- Shields the drive unit at each axle of a 1.9-tonne laden buggy when it slides over rocks.
- Datum: the axle's centre, seen from below; x fore and aft, y across, in mm.
- Fits under two 45 square steel rails at y ±185, which run at least from x -430 to +490. They have M6 threads at x ±110 and ±330.
- Two cross members at x ±175 lie level with the rails' undersides. M10 bolt heads, 16 across flats and 6.4 high, hang below them at (±175, ±105) and must be reached with a socket while the plate is on.
- Ground clearance is short, so depth counts.
- Six a year, replaced when worn.

The rails and cross members carry the vehicle if it lands on a rock; the plate closes the openings between them and will dent there. It is a wear part, so it stays a flat blank that the laser cuts complete. 5052 does not rust, dents before it cracks, and at 4 mm the plate weighs 3.3 kg.

It measures 760 x 415 mm, flush with the rails' outer faces, with 20 mm corners. Eight screws hold it through 7.6 mm holes, which allow for scatter in the welded rails. Their M6 button heads stand 3.3 mm below the plate, lower than anything else here, and scrape first: look at them after a hard slide and renew any that are worn.

Four 36 mm holes let a socket reach the M10 heads. The heads stand 2.4 mm below the plate and can scrape. A thicker plate would cover them, but at the cost of clearance and weight.

CAD program (FreeCAD, mm):

```python
"""Skid plate."""

import FreeCAD as App
import Part
from FreeCAD import Vector

LEFT, RIGHT = -1, 1
SIDES = {LEFT: "left", RIGHT: "right"}
CLEAR = {3: 3.4, 4: 4.5, 6: 6.6, 8: 9, 10: 11, 12: 13}  # clearance holes, by thread
HALF = 45 / 2
CRADLE_Y = 185
MOUNTS = [(x, y) for x in (-175, 175) for y in (-105, 105)]
SKID_T = 4
SKID_SCREWS = (-330, -110, 110, 330)  # from the axle


def oblong(u0, u1, v0, v1, t, r):
    box = Part.makeBox(u1 - u0, v1 - v0, t, Vector(u0, v0, 0))
    corners = [e for e in box.Edges if e.BoundBox.ZLength > t / 2]
    return box.makeFillet(r, corners)


def plate(blank, t, *bores):
    """A flat piece; bores: (centres, diameter)."""
    holes = [
        Part.makeCylinder(d / 2, t + 2, Vector(x, y, -1))
        for centres, d in bores
        for x, y in centres
    ]
    return blank.cut(holes)


SKID_HOLES = [(x, side * CRADLE_Y) for x in SKID_SCREWS for side in SIDES]

blank = oblong(SKID_SCREWS[0] - 50, SKID_SCREWS[-1] + 50, -CRADLE_Y - HALF, CRADLE_Y + HALF, SKID_T, 20)
result = plate(blank, SKID_T, (SKID_HOLES, CLEAR[6] + 1), (MOUNTS, 36))
Part.show(result)
```
